This is the fixed outer body of a robot joint reducer. It holds the ring of pins that the drive pushes against, and both main bearings. Heights are from the reducer's rear face.

- Forty pins, 6 x 24 mm, on a 152 mm circle, free to roll, between heights 21 and 45.3.
- Main bearing outer rings, 175 mm across and 14 wide, against both ends of that zone.
- Lip seal 160 x 180 x 10, heights 62.5 to 72.5.
- Robot base: 190 mm bore, face at height 21, sixteen M8 bolts on a 206 mm circle. An O-ring with 3.55 mm cord seals the bore.
- Two M10 lifting eyes, and a way to push the unit off its base.
- Torque 3,920 Nm in an emergency stop; tilt 2,156 Nm.
- At most 250 mm across. Dust and coolant mist outside, grease inside.
- 5,000 a year. We have broaches but no form grinder.

The pins and both bearings must share one axis, so one piece holds them all. A sand casting in ductile iron gives the flanged ring with little to turn away.

One broach stroke cuts all forty 6 mm grooves. It needs a clear way through, and the 174.98 mm bearing seats give it, since the grooves reach only 158 mm. The seats are then ground true to the grooves. The band between them is bored 152.6, so each groove is 2.7 mm deep.

The flange is 222 mm across and 15 thick. Fourteen of its bolt holes are 9 mm; the other two are M10 for the eyes, and an M8 bolt still passes through them. An ordinary M10 eye doesn't go in: its collar is 25 mm across, and the hole's centre lies only 8 mm from the 190 mm pilot, so the collar fouls the housing by 4.5 mm. Each eye is therefore an M10 eye nut on a stud, tightened down on a sleeve 15 mm across and 40 long, which passes the pilot by 0.5 mm and holds the nut at height 76, clear of the housing's mouth at 72.5. The stud stops short of the flange's rear face, so that the flange still seats on the base. Nuts, studs and sleeves are loose lifting gear: they come off once the other fourteen bolts hold the unit, and M8 bolts take their place. Four M8 threads between the bolts push the unit off its base.

The O-ring groove is 2.8 mm deep, which squeezes the cord by 21 %, and leaves 4.7 mm of wall over the bearing. At the seal the wall is 4.5 mm.

The part in CadQuery (millimetres):

```python
"""Housing."""

import math
import cadquery as cq

EDGE = 0.5
LEAD_IN = 1
CARRIER_TURN = 38.5
CRANK_TURN = 326
PINS = 40
LOBES = PINS - 1
PIN_R = 76
PIN_GROOVE_D = 6
PIN_EDGE = 0.4  # on the pins' ends and the grooves' mouths
LOBE_PHASE = 90 / LOBES  # with the two turns above, it sets where the pins stand round the axis, to suit the drive inside
DISC_T = 12
DISC_PLAY = 0.1
MAIN_D = 175
MAIN_W = 16
HOUSING_SEAT = MAIN_D - 0.02
SPACER_T = 1
PLATE_RIM = 4  # a collar at the reducer's rear; with a spacer and the bearing's 16 mm inner ring it sets the height where the pins' zone begins
FLANGE_D, FLANGE_Z, FLANGE_TOP = 222, 21, 36
RIM_D, RIM_Z = 221, 31
PILOT_D, PILOT_TOP = 190, 47  # h7 pilot for the robot's casting, on both sides of the flange
BARREL_D, HOUSING_TOP = 189, 72.5
HOUSING_Z = 7
BOLT_R, BOLTS, BOLT_HOLE, BOLT_SINK = 103, 16, 9, 10.8  # M8 bolts on PCD 206
LIFT_M, LIFT_ANGLES = 10, (101.25, 281.25)  # two of the bolt holes take lifting eyes: eye nuts on studs, over sleeves 15 across and 40 long
JACK_M, JACKS = 8, 4  # jacking holes
BAND_Z, BAND_W = PLATE_RIM + SPACER_T + MAIN_W, 2 * DISC_T + 3 * DISC_PLAY
BAND_TOP = BAND_Z + BAND_W
BAND_BORE = 152.6
O_GROOVE_D = 184.4
O_GROOVE_Z = 12
O_GROOVE_W = 4.8
SEAL_D = 180
SEAL_W = 10
SEAL_Z = HOUSING_TOP - SEAL_W
SINK = 1  # a hole's mouth is this much wider


def polar(r, angle):
    return r * math.cos(math.radians(angle)), r * math.sin(math.radians(angle))


BOLT_ANGLES = [(k + 0.5) * 360 / BOLTS for k in range(BOLTS)]
BOLT_SPOTS = [polar(BOLT_R, a) for a in BOLT_ANGLES if a not in LIFT_ANGLES]
LIFT_SPOTS = [polar(BOLT_R, a) for a in LIFT_ANGLES]
JACK_SPOTS = [polar(BOLT_R, (k + 0.5) * 360 / JACKS) for k in range(JACKS)]
PIN_TURN = (LOBES * (CARRIER_TURN + LOBE_PHASE) + CRANK_TURN) / PINS % (360 / PINS)
PIN_SPOTS = [polar(PIN_R, PIN_TURN + k * 360 / PINS) for k in range(PINS)]


def turned(points):
    """A closed outline of (radius, height), revolved about the Z axis."""
    return cq.Workplane("XZ").polyline(points).close().revolve(360, (0, 0, 0), (0, 1, 0))


def housing_outside():
    """The housing's outer side as (radius, height), from the rear face to the mouth."""
    pilot, flange, rim, barrel, groove = PILOT_D / 2, FLANGE_D / 2, RIM_D / 2, BARREL_D / 2, O_GROOVE_D / 2
    return [(pilot - LEAD_IN, HOUSING_Z), (pilot, HOUSING_Z + LEAD_IN), (pilot, O_GROOVE_Z), (groove, O_GROOVE_Z),
            (groove, O_GROOVE_Z + O_GROOVE_W), (pilot, O_GROOVE_Z + O_GROOVE_W), (pilot, FLANGE_Z),
            (flange - EDGE, FLANGE_Z), (flange, FLANGE_Z + EDGE), (flange, RIM_Z - EDGE), (rim, RIM_Z),
            (rim, FLANGE_TOP - EDGE), (rim - EDGE, FLANGE_TOP), (pilot, FLANGE_TOP), (pilot, PILOT_TOP), (barrel, PILOT_TOP + EDGE),
            (barrel, HOUSING_TOP - LEAD_IN), (barrel - LEAD_IN, HOUSING_TOP)]


def housing_inside():
    """The housing's bore as (radius, height), from the mouth to the rear face."""
    seal, seat, band = SEAL_D / 2, HOUSING_SEAT / 2, BAND_BORE / 2
    return [(seal + LEAD_IN, HOUSING_TOP), (seal, HOUSING_TOP - LEAD_IN), (seal, SEAL_Z), (seat + EDGE, SEAL_Z), (seat, SEAL_Z - EDGE),
            (seat, BAND_TOP), (band, BAND_TOP), (band, BAND_Z), (seat, BAND_Z), (seat, HOUSING_Z + EDGE), (seat + EDGE, HOUSING_Z)]


part = turned(housing_outside() + housing_inside())

# One broach cuts all the pin grooves, which a form grinder would finish; the seats are ground true to them
groove_r = PIN_GROOVE_D / 2
groove = turned([(0, BAND_Z), (groove_r + PIN_EDGE, BAND_Z), (groove_r, BAND_Z + PIN_EDGE),
                 (groove_r, BAND_TOP - PIN_EDGE), (groove_r + PIN_EDGE, BAND_TOP), (0, BAND_TOP)]).val()
grooves = cq.Workplane("XY").pushPoints(PIN_SPOTS).eachpoint(lambda loc: groove.moved(loc))  # grooves for the ring pins
part = part.cut(grooves)

flange_top = cq.Workplane("XY", origin=(0, 0, FLANGE_TOP))
for spots, d, mouth in ((BOLT_SPOTS, BOLT_HOLE, BOLT_SINK), (LIFT_SPOTS, LIFT_M, LIFT_M + SINK), (JACK_SPOTS, JACK_M, JACK_M + SINK)):
    part = part.copyWorkplane(flange_top).pushPoints(spots).cskHole(d, mouth, 90, depth=FLANGE_TOP - FLANGE_Z)

result = part
```
